A fork truck sets an 800 mm wide, 1,200 mm long wooden pallet on the floor rails of a palletiser, and a guide on each side has to bring it into line to within a few millimetres. The outer floor rails are 1,512 mm long. Their flat steel tops are 58 mm above the floor and lie between 286 and 488 mm from the centre line. The pallet's end stops 112 mm short of the rails' inner end. Drivers may arrive about 40 mm off centre, and the pallet then scrapes along the guide. The hall is dry, and 120 guides are needed a year.

The guide has two tasks, catching a pallet that arrives off line and then holding it straight, so it has two stretches. I bend one strip of 3 mm S235, 50 mm high, and weld it upright on the floor rail.

The straight stretch is 1,265 mm long and lies along all but the last 47 mm of the pallet. Its face stands 403 mm from the centre line, so an 800 mm pallet has 3 mm on each side. That is near enough for stacking and still lets a rough wooden pallet slide.

The last 247 mm flare out by 10 degrees and open the mouth by 43.6 mm a side, which covers the driver's 40 mm. The angle is shallow, so the pallet is turned rather than stopped. The flare's tip stays within the rail's top, and the whole strip can be welded along its foot. How it stands up to hard knocks from a truck is still to be tested.

The model, in OpenSCAD:

```openscad
// Pallet guide. Its origin lies at the knee, where it flares out to lead the pallet in.

$fn = 96;

FLOOR_X = [-1647, -135];
FLOOR_T = 3;
GUIDE_H = 50;
GUIDE_KNEE = -1400;
GUIDE_FLARE = 10;

run = GUIDE_KNEE - FLOOR_X[0];

// Points of an arc about a centre; angles are measured from straight down.
function arc(centre, r, from, to) =
    let (steps = ceil($fn * abs(to - from) / 360))
    [for (i = [0:steps])
        let (a = from + (to - from) * i / steps)
        centre + r * [sin(a), -cos(a)]];

// The section of a sheet that runs along x and rises by an angle before the knee;
// its lower face passes through the origin, r is the inside radius of the bend.
module folded(run, length, angle, t, r) {
    rise = run * tan(angle);
    centre = [(r + t) * tan(angle / 2), r + t];
    polygon(concat(
        [[-run, rise]],
        arc(centre, r + t, -angle, 0),
        [[length, 0], [length, t]],
        arc(centre, r, 0, -angle),
        [[-run + t * sin(angle), rise + t * cos(angle)]]
    ));
}

linear_extrude(height = GUIDE_H, center = true)
    folded(run, FLOOR_X[1] - GUIDE_KNEE, GUIDE_FLARE, FLOOR_T, FLOOR_T);
```
